The propeller of a small submarine swings up and down in a ring, held between two arms that reach aft from a frame. Datum: the swing axis on the middle plane; "out" means sideways from that plane.

- Frame: a 5 mm plate whose aft face lies 240 mm ahead of the axis, with 5.5 mm holes 64.1 mm out and 17 mm above and below.
- The ring's flat side lies 57 mm out. An 8 mm pin turns in a flanged bush: body 10 mm across and 5 long, flange 1 mm thick, with 0.1 mm of play to the ring. The pin's head begins 63.2 mm out.
- The cone round it has an inside radius of 75 mm at 35 mm ahead of the axis, and 66 mm at 10 mm behind.
- Pads in the cone, 70.6 mm out and 63 to 50 mm ahead of the axis, may support the arm against side knocks.
- 250 N sideways at the pin; sea water.
- One shape for both sides, 24 a year.

Stiffness at the root and room at the tip pull against each other. The arm is 12 mm thick for most of its length, but at the axis that would reach a radius of 70.7 mm, where the cone leaves only 68. So the last 50 mm ahead of the pin, and the eye, are 5 mm thick, just the bush's length.

The step is the weakest place. A 250 N side load makes 250 × 50 = 12,500 N·mm on a section 26 × 5 mm, or 115 MPa; 6061-T6 yields at 240. The thick part passes the cone's pads with 0.5 mm to spare; under this load it bends out and leans on them, which relieves the root.

The arm tapers from 52 mm high at the root to 18 mm round the 10 mm bush seat. Two M5 threads, 13 mm deep, enter the root's end. It is milled from flat bar with root and bush seat in one set-up, so that the pin lies parallel to the frame, and hard anodised.

CAD program (CadQuery, mm):

```python
"""Fork arm."""

import cadquery as cq

PITCH = 0.8  # M5
CORE = 4.2
DRILL_POINT = 0.3  # height of a 118 degree point, in diameters

PIVOT_X = 1750
FRAME_X = 1505
FRAME_THICK = 5
CONE_START = FRAME_X + FRAME_THICK
GIMBAL_FLAT = 57
BUSH_D = 10
BUSH_LENGTH = 5
BUSH_FLANGE = 1
END_PLAY = 0.1
FORK_Y, FORK_THICK, FORK_TIP, FORK_STEP, FORK_HALF, FORK_EYE_R = GIMBAL_FLAT + END_PLAY + BUSH_FLANGE, 12, BUSH_LENGTH, -50, 26, 9
ROOT_X = CONE_START - PIVOT_X  # the frame ring's aft face
FORK_SCREWS = [(FORK_Y + FORK_THICK / 2, z) for z in (17, -17)]


def tapped(m, core, pitch, full):
    """A thread of that full depth along +x, drilled three pitches deeper."""
    depth = full + 3 * pitch
    return (
        cq.Workplane("XY")
        .polyline([
            (0, 0),
            (0, m / 2),
            (full, m / 2),
            (full, core / 2),
            (depth, core / 2),
            (depth + DRILL_POINT * core, 0),
        ])
        .close()
        .revolve(360, (0, 0), (1, 0))
    )


inner_face = cq.Workplane("XZ", origin=(0, FORK_Y, 0))

arm = (
    inner_face
    .moveTo(0, FORK_EYE_R)
    .lineTo(ROOT_X + 30, FORK_HALF)
    .lineTo(ROOT_X, FORK_HALF)
    .lineTo(ROOT_X, -FORK_HALF)
    .lineTo(ROOT_X + 30, -FORK_HALF)
    .lineTo(0, -FORK_EYE_R)
    .threePointArc((FORK_EYE_R, 0), (0, FORK_EYE_R))
    .close()
    .extrude(-FORK_THICK)
)

step = (
    cq.Workplane("XY")
    .box(-2 * FORK_STEP, FORK_THICK - FORK_TIP, 2 * FORK_HALF, centered=(True, False, True))
    .translate((0, FORK_Y + FORK_TIP, 0))
)
arm = arm.cut(step)
arm = arm.cut(inner_face.circle(BUSH_D / 2).extrude(-FORK_TIP))

for y, z in FORK_SCREWS:
    arm = arm.cut(tapped(5, CORE, PITCH, 13).translate((ROOT_X, y, z)))

result = arm
```
